Two hand levers lock the sliding parts of our wood lathe, so we need 6,000 a year, all the same.

Each lever fits a round socket, 10 bore and 14 deep, in the end of a turning shaft. A 4 mm spring pin, 16 long, goes across the socket 7 from its mouth. The shaft needs 12 N·m to lock, and the turner should do that with 150 N at the lever's end. In the worse of the two places, the machine's side stands 18 further out than the socket's mouth, and the hand needs at least 15 of clear space beside it.

The lever is handled constantly with dusty, sometimes damp hands. It must not loosen or bend.

12 N·m from 150 N asks for an arm of 80 mm. The simplest form is one 10 mm round bar in C45, bent once, drilled and chromed against damp hands. The bar enters the socket at its full diameter, so nothing needs turning down.

The straight part brings the arm 47 mm out from the socket's mouth. Less the 18 mm of machine and half the bar, that leaves 24 mm for the fingers. The bend has a radius of 16 mm on the centreline, gentle enough for bar of this size.

At the socket's mouth the bar carries 7 N·m of bending and 12 N·m of torsion, about 130 MPa combined, well within C45. The 4 mm cross hole for the spring pin passes the torque to the shaft. Both ends are chamfered by 0.8 mm, for entry at one and for the hand at the other.

The part in FreeCAD (millimetres):

```python
"""Cam lever."""

import FreeCAD as App
import Part
from FreeCAD import Vector

lever_d = 10
lever_socket, lever_out, lever_len, lever_bend, pin_d, pin_at = 14, 47, 80, 16, 4, 7

lever_top = lever_socket - 0.5
bend_z = -lever_out + lever_bend

upright = Part.makeCylinder(lever_d / 2, lever_top - bend_z, Vector(0, 0, bend_z))
section = Part.Face(Part.Wire(Part.makeCircle(lever_d / 2, Vector(0, 0, bend_z))))
bend = section.revolve(Vector(lever_bend, 0, bend_z), Vector(0, -1, 0), 90)
arm = Part.makeCylinder(
    lever_d / 2, lever_len - lever_bend, Vector(lever_bend, 0, -lever_out), Vector(1, 0, 0)
)

lever = upright.multiFuse([bend, arm]).removeSplitter().Solids[0]
end_edges = [
    e
    for e in lever.Edges
    if e.CenterOfMass.z > lever_top - 0.01 or e.CenterOfMass.x > lever_len - 0.01
]
lever = lever.makeChamfer(0.8, end_edges)

pin_hole = Part.makeCylinder(pin_d / 2, 20, Vector(0, 10, pin_at), Vector(0, -1, 0))

result = lever.cut(pin_hole)
Part.show(result)
```
